The hood of a laser cabinet has a sloping control desk at the front. Its front and right-hand walls must close the gap between the body and the hood's top sheet. Heights are from the floor, and depths run rearward from the cabinet's front face.

- The cabinet is 715 x 954 mm in plan, with 36 mm corner radii.
- The wall stands level with the underside of a frame at 960 mm and is welded round the frame's edge.
- The top sheet lies inside the wall, flush with its upper edge, and is stitch welded to it. It is level at 1016 mm for the first 44 mm, rises to 1080 mm at 244 mm, then stays level.
- The wall for the rear and left side meets this one on the flat sides, 60 mm from the corner at front left and at rear right.
- Operators lean on the desk.
- 300 are needed a year.

Front and right side are one strip of 1.5 mm DC01, with a short return of 60 mm on the left. No seam then falls on a rounded corner or on the front, where it would show. The two butt seams lie on flat sheet and can be ground smooth.

The upper edge follows the desk: 56 mm high at the front, 120 mm along most of the side, and a 17.7° slope between them. The laser cuts this edge in the flat blank.

The front corners end 36 mm behind the front face and the slope begins at 44 mm. The strip therefore has constant height through each bend, and the corner rolls evenly.

The stitch welds hang the top sheet on this wall along the front and right side, and on the other wall along the rest. Through them the walls carry a leaning hand into the frame below. It is powder coated after welding.

The model, in OpenSCAD:

```openscad
/*
Front hood side, where it stands on the cabinet: x and y count from the middle of the plan, with the front face at y = -477, and z from the floor.
*/

$fn = 96;
eps = 0.01;

CABINET_W = 715;
CABINET_D = 954;
CABINET_H = 1080;
CABINET_R = 36;
SKIN = 1.5;
SEAM = 60;
HOOD_UNDER = 960;
HOOD_NOSE = 1016;
SIDE_X = CABINET_W / 2;
FRONT_Y = -CABINET_D / 2;
SLOPE_FROM = FRONT_Y + 44;
SLOPE_TO = FRONT_Y + 244;


// The cabinet's plan with its rounded corners, moved inward by inset.
module plan(inset = 0) {
    offset(r = CABINET_R - inset)
        square([CABINET_W - 2 * CABINET_R, CABINET_D - 2 * CABINET_R], center = true);
}


// Half of a ring round the cabinet: its front and right side.
module wrap() {
    intersection() {
        difference() {
            plan();
            plan(SKIN);
        }
        union() {
            translate([-SIDE_X - eps, FRONT_Y - eps])
                square([CABINET_W + 2 * eps, SEAM + eps]);
            translate([0, FRONT_Y - eps])
                square([SIDE_X + eps, CABINET_D - SEAM + eps]);
        }
    }
}


difference() {
    translate([0, 0, HOOD_UNDER])
        linear_extrude(CABINET_H - HOOD_UNDER)
            wrap();

    // Room above the nose and the slope
    translate([-SIDE_X - eps, 0, 0])
        rotate([90, 0, 90])
            linear_extrude(CABINET_W + 2 * eps)
                polygon([
                    [FRONT_Y - eps, HOOD_NOSE],
                    [SLOPE_FROM, HOOD_NOSE],
                    [SLOPE_TO, CABINET_H],
                    [SLOPE_TO, CABINET_H + eps],
                    [FRONT_Y - eps, CABINET_H + eps]
                ]);
}
```
